- When a drone is packed, each folded arm must be held by a catch on the next arm and freed by hand.
- The catch swings on a vertical 3 mm pin, 40 mm long, between two ears 34 mm apart. The pin is grooved in its middle third, which grips the catch; its ends turn in the ears. A rubber washer, 1.5 mm thick, shares that gap and must be squeezed to give friction.
- The arm to be held is a horizontal tube, 35 mm across. Its axis passes 57.3 mm from the pin's axis, square to the catch.
- The tube enters from the far end, moving toward the pin.
- The arm's weight can pull with 14 N; a hand should free it with less than 50 N.
- Thousands of cycles, -20 to 50 °C. Yearly need: 3,000.

A snap that is used every day needs a plastic that bends often without tiring and slides well on the tube, so I mould the clip in acetal.

The jaws have an inside radius of 17.6 mm round the tube and a mouth of 28.5 mm. Each jaw must spring (35 - 28.5) / 2 = 3.3 mm. It thins from 4.9 mm at the body to a neck of 2.6 mm, so that the bend spreads along it. I expect about 40 N to free the arm, between the 14 N of its weight and the 50 N limit; this is to be tested.

The jaws are 15 mm wide along the tube, and the body thins to 9 mm at the pivot. The pivot boss is 32.8 mm high, so the washer is squeezed from 1.5 to 1.2 mm in the 34 mm gap. Pockets on both sides leave a 3 mm web, which keeps the moulding even in thickness. The pivot is cored from both ends and drilled to 3 mm.

The part in build123d (millimetres):

```python
"""Arm clip. Its jaws snap over the next arm's tube when that is folded. It lies flat here, its pivot along y."""

import math
from build123d import *

TUBE_D = 35
DRAFT = 1
CLIP_REACH = 57.3
CLIP_TIP = 77
CLIP_MOUTH = 28.5
CLIP_T, CLIP_BOSS, CLIP_WAIST, CLIP_PIN = 9, 10, 13, (3, 40)
JAW_W, JAW_T, JAW_NECK, JAW_ANGLE = 15, 5, 2.9, 144                 # a jaw thins from the body to its neck, which has no pockets, so that it bends evenly
CLIP_GRID, CLIP_WEB, JAW_POCKETS = (11.5, 6.1), 3, (145, 162.5, 180, 197.5, 215)
EAR_IN = 17
CLIP_GAP = 1.2


def tan(degrees):
    return math.tan(math.radians(degrees))


def polar(r, degrees, side=0.0):
    """The point r out along a direction, and side to the left of it."""
    c, s = math.cos(math.radians(degrees)), math.sin(math.radians(degrees))
    return (r * c - side * s, r * s + side * c)


def drafted(outline, levels):
    """A solid through an outline that is inset at each (height, inset); outline(inset) gives its sketch."""
    return Solid.make_loft([outline(by).face().outer_wire().moved(Location((0, 0, z))) for z, by in levels], ruled=True)


def turned(points, axis=Axis.Z, arc=360):
    """A solid of revolution: (radius, z) about Z, or (x, radius) about X, beginning on the +y side."""
    corners = [(a, 0, b) if axis == Axis.Z else (a, b, 0) for a, b in points]
    return Solid.revolve(Face(Wire.make_polygon(corners)), arc, axis)


def peg(at, d, z0, z1, draft):
    """An upright cone that is d across at z0 and narrows toward z1."""
    return turned([(0, z0), (d / 2, z0), (d / 2 - abs(z1 - z0) * tan(draft), z1), (0, z1)]).moved(Location((*at, 0)))


def bore(at, along, d, depth):
    return Solid.make_cylinder(d / 2, depth, Plane(origin=at, z_dir=along))


def clip_outline(less):
    half, r, out, neck = EAR_IN - CLIP_GAP - 0.2 - less, TUBE_D / 2 + 0.1 + less, TUBE_D / 2 + JAW_T - less, TUBE_D / 2 + JAW_NECK - less
    jaw = lambda radius, a: Vector(CLIP_REACH, 0) + Vector(*polar(radius, a))
    throat = math.degrees(math.asin(CLIP_MOUTH / (TUBE_D + 0.2)))
    with BuildSketch() as outline:
        with BuildLine():
            Line((less, -half), (less, half))
            ThreePointArc(jaw(r, throat), jaw(r, 180), jaw(r, -throat))
            for s in (1, -1):
                Line((less, s * half), (8, s * half))
                ThreePointArc((8, s * half), (24, s * (CLIP_WAIST - less)), jaw(out, s * JAW_ANGLE))
                ThreePointArc(jaw(out, s * JAW_ANGLE), jaw(neck, s * 110), jaw(neck, s * 84))
                Polyline(jaw(neck, s * 84), (CLIP_TIP - 1.5 - less, s * (out + 0.5)), (CLIP_TIP - less, s * (r + 1.6)), jaw(r, s * throat))
        make_face()
        fillet(outline.vertices().filter_by(lambda v: abs(v.X - jaw(out, JAW_ANGLE).X) < 0.01), 4 + less)
    return outline.sketch


def clip_pockets():
    with BuildSketch() as pockets:
        with Locations((24.5, 0)), GridLocations(CLIP_GRID[0] + 1.6, CLIP_GRID[1], 2, 4):
            RectangleRounded(CLIP_GRID[0], CLIP_GRID[1] - 1.6, 1)
        with Locations((CLIP_REACH, 0)):
            Circle(TUBE_D / 2 + JAW_T + 0.2, mode=Mode.SUBTRACT)
        with Locations((7.9, 0)):
            RectangleRounded(5.4, 4 * CLIP_GRID[1] + 2, 1)
        for angle in JAW_POCKETS:
            with Locations((CLIP_REACH, 0)), PolarLocations(TUBE_D / 2 + JAW_T / 2, 1, angle):
                SlotOverall(4.6, 1.8, rotation=90)
        for s in (1, -1):
            with Locations((CLIP_TIP - 8, s * 18.9)):
                SlotOverall(8, 2.6, rotation=s * 16)
    return pockets.sketch


def clip_cores():
    return [peg((0, 0), 2.5, 0, s * (EAR_IN + 30), -DRAFT).rotate(Axis.X, -90) for s in (1, -1)]


drilled = True

high = JAW_W / 2
side = [(-1, CLIP_T / 2), (8, CLIP_T / 2), (CLIP_REACH - TUBE_D / 2 - JAW_T, high), (CLIP_TIP + 1, high)]
with BuildPart() as pockets:
    extrude(Plane.XY.offset(high) * clip_pockets(), amount=CLIP_WEB / 2 - high, taper=DRAFT)
    mirror(about=Plane.XY)
with BuildPart() as clip:
    add(drafted(clip_outline, [(z, abs(z) * tan(DRAFT)) for z in (-high - 1, 0, high + 1)]))
    with BuildSketch(Plane.XZ):
        Polygon(*[(x, -z) for x, z in side], *reversed(side), align=None)
    extrude(amount=TUBE_D, both=True, mode=Mode.INTERSECT)
    add(pockets.part, mode=Mode.SUBTRACT)
    add(bore((0, -EAR_IN, 0), (0, 1, 0), CLIP_BOSS, 2 * EAR_IN - CLIP_GAP))
    add(bore((0, -EAR_IN, 0), (0, 1, 0), CLIP_PIN[0], 2 * EAR_IN) if drilled else clip_cores(), mode=Mode.SUBTRACT)

result = clip.part
```
